- Carries the yoke, cradle, kick pin and latch claw of a breaker's switching mechanism, in the middle pole of a moulded case.
- Datum: y = 0 at the handle yoke's pivot, z = 0 at the case floor, x = 0 mid-pole.
- Pivots, both sides: yoke, 4 mm rivet shank at (0, 28); cradle pin 4 mm at (17.5, 36.7); kick pin 4 mm at (14, 50.5); latch claw pin 3 mm, turning, at (−32, 47).
- The yoke between the sides is 25 mm wide and swings freely.
- A 9 mm crossbar passes through at (−10, 12) and turns.
- Two M4 screws come up through the floor at y = 2.5 and 17.
- The chamber is 31 mm wide.
- The spring pulls up to 115 N; the claw pivot is pulled upward with 53 N: 43 N from the cradle and 10 N from the trip bar's catch, which bear on the claw at either side of it.
- 3,000 a year.

Four pivot lines have to stay true to each other, so I cut them all in one blank and bend it into a U from 1.5 mm DC01, zinc plated. The sides stand 25.4 mm apart inside, 0.2 mm clear of the yoke on each side, and 28.4 mm outside.

The floor runs only from y = −4 to 23.5, so the sides stay 1.5 mm clear of the crossbar. Above it an arm on each side reaches back to the claw pivot. The arm deepens from 10 mm at its end to about 27 mm at its root. Half of 53 N at 28 mm gives 740 / 180 = 4 MPa there, which mild steel carries easily.

The two 4 mm pin holes are reamed to 3.98 mm to hold their pins, and the claw's hole is 3.1 mm so that its pin turns. The floor has 5.4 mm holes for clinched M4 nuts, because 1.5 mm is too thin to tap.

CAD program (CadQuery, mm):

```python
"""Mechanism frame. Here z = 0 is the back of the case, 8 mm below the case floor that the brief measures from."""

import math
import cadquery as cq

THIN = 1.5
PLAY = 0.2
CLINCH_HOLE = {4: 5.4, 6: 8.7}
CASE_FLOOR = 8
CENTRE_HALF = 15.5
CROSSBAR_AT = (-10, 20)
OPEN_ANGLE = 23
ARM_PIN = (20, 6)
ARM_H = 8
KICK_PIN = (14, 58.5)
YOKE_AT = (0, 36)
PIN_D, ARM_PIN_D, STOP_REACH = 4, 3, 35
PIN_SEAT = PIN_D - 0.02
YOKE_X = 11
FRAME_X = YOKE_X + THIN + PLAY
FRAME_Y, FRAME_SCREWS = (-4, 23.5), [(0, 2.5), (0, 17)]
RIVET_SHANK = 4
CLAW_AT = (-32, 55)
CLAW_EYE = 4.5


def turned(point, angle, about=(0, 0)):
    u, v, a = point[0] - about[0], point[1] - about[1], math.radians(angle)
    return about[0] + u * math.cos(a) - v * math.sin(a), about[1] + u * math.sin(a) + v * math.cos(a)


ARM_SHUT = (CROSSBAR_AT[0] + ARM_PIN[0], CROSSBAR_AT[1] + ARM_PIN[1])
CRADLE_AT = turned((CROSSBAR_AT[0] + STOP_REACH, ARM_SHUT[1] + (ARM_H + PIN_D) / 2), OPEN_ANGLE, CROSSBAR_AT)  # the cradle's pin also stops the middle pole's contact arm as it opens

top, (rear, front) = KICK_PIN[1] + 5.5, FRAME_Y
z, eye, claw_z = YOKE_AT[1], CLAW_AT[0] - CLAW_EYE, CLAW_AT[1]

# the bent strip: a channel, open at the top
channel = (
    cq.Workplane("XY", origin=(0, eye, CASE_FLOOR))
    .box(2 * (FRAME_X + THIN), front - eye, top - CASE_FLOOR, centered=(True, False, False))
    .edges("|Y and <Z")
    .fillet(2 * THIN)
)
inside = (
    cq.Workplane("XY", origin=(0, eye, CASE_FLOOR + THIN))
    .box(2 * FRAME_X, front - eye, top - CASE_FLOOR, centered=(True, False, False))
    .edges("|Y and <Z")
    .fillet(THIN)
)

# the side view; a corner (y, z, radius) is rounded
corners = [
    (rear, CASE_FLOOR, 0),
    (front, CASE_FLOOR, 0),
    (front, top, 4),
    (KICK_PIN[0] - 6, top, 4),
    (YOKE_AT[0], claw_z - 2, 4),
    (eye, claw_z + CLAW_EYE + 1, 3.5),
    (eye, claw_z - CLAW_EYE, 4),
    (rear, z - 9, 4),
]
profile = (
    cq.Workplane("YZ")
    .workplane(offset=-CENTRE_HALF)
    .polyline([corner[:2] for corner in corners])
    .close()
    .extrude(2 * CENTRE_HALF)
)
for u, v, radius in corners:
    if radius:
        profile = profile.edges(cq.selectors.NearestToPointSelector((0, u, v))).fillet(radius)

pin_holes = (
    cq.Workplane("YZ")
    .workplane(offset=-CENTRE_HALF)
    .pushPoints([CRADLE_AT, KICK_PIN])
    .circle(PIN_SEAT / 2)
    .pushPoints([YOKE_AT])
    .circle(RIVET_SHANK / 2)
    .pushPoints([CLAW_AT])
    .circle((ARM_PIN_D + 0.1) / 2)
    .extrude(2 * CENTRE_HALF)
)
screw_holes = (
    cq.Workplane("XY")
    .workplane(offset=CASE_FLOOR)
    .pushPoints(FRAME_SCREWS)
    .circle(CLINCH_HOLE[4] / 2)
    .extrude(THIN)
)

result = channel.cut(inside).intersect(profile).cut(pin_holes).cut(screw_holes)
```
